The upper-arm cuff of an elbow exerciser curls round a 12 mm steel tube. This part presses it onto the tube from below and seats a bracket. Eased, the cuff must turn on the tube; tight, it must hold.

Interfaces, from the tube's axis:
- Cuff: a PVC bead inside a steel curl with an outer radius of 10 mm, 86 mm long.
- Two M5 screws run up through bracket, this part and cuff into the tube, 10 and 76 mm from one end of the curl. They pass bead and curl in slots, 6 mm wide along the tube, which let the cuff turn 45 degrees.
- Bracket: 2 mm steel sheet, its upper face 12 mm below the axis; its flat runs from 7.5 mm on one side of the tube to 8 mm on the other.

The patient's arm pushes the cuff with up to 79 N, 56 mm from the axis. PVC settles under pressure, so spread the load. Needed: 10 a year.

The cuff tries to turn with 79 N x 56 mm = 4.4 N m. Friction holds it where the curl lies in the saddle, at 10 mm, and where the bead lies on the tube, at 6 mm. At a friction of 0.15 that takes 4.4 / (0.15 x 0.016) = 1.8 kN, or 0.9 kN from each M5 screw.

To spare the PVC, the saddle supports the curl along its full 86 mm. Its hollow is milled to the curl's own 10 mm radius and is 12 mm wide. The cuff's two slots take 12 mm of the length, so the pressure is about 1.8 kN / (12 mm x 74 mm) = 2.0 MPa.

The piece is sawn from aluminium flat bar, 15 mm wide to lie on the bracket's flat and 4 mm thick. The hollow is 2 mm deep, which leaves 2 mm under the curl, backed by the bracket's steel. Two plain 5.5 mm holes let the screws pull straight through to the tube.

The part in FreeCAD (millimetres):

```python
"""Cuff saddle. Seats the bracket, and squeezes the upper-arm cuff's steel curl and bead onto the tube.

The x axis is the tube's axis, z is up; the end of the curl from which the screws are measured is at x = -100."""

import FreeCAD as App
import Part
from FreeCAD import Vector

CLEAR = {3: 3.4, 4: 4.5, 5: 5.5, 6: 6.6, 8: 9}  # ISO 273 clearance holes
CUFF_SCREWS_X = (-110, -176)
SADDLE_FROM, SADDLE_TO, SADDLE_W, SADDLE_H, SADDLE_TOP, SADDLE_R = -186, -100, 15, 4, -8, 10

length = SADDLE_TO - SADDLE_FROM
bottom = SADDLE_TOP - SADDLE_H

saddle = Part.makeBox(length, SADDLE_W, SADDLE_H, Vector(SADDLE_FROM, -SADDLE_W / 2, bottom))
tube = Part.makeCylinder(SADDLE_R, length, Vector(SADDLE_FROM, 0, 0), Vector(1, 0, 0))
holes = [Part.makeCylinder(CLEAR[5] / 2, -bottom, Vector(x, 0, bottom)) for x in CUFF_SCREWS_X]
saddle = saddle.cut(tube).cut(holes)

result = saddle
Part.show(result)
```
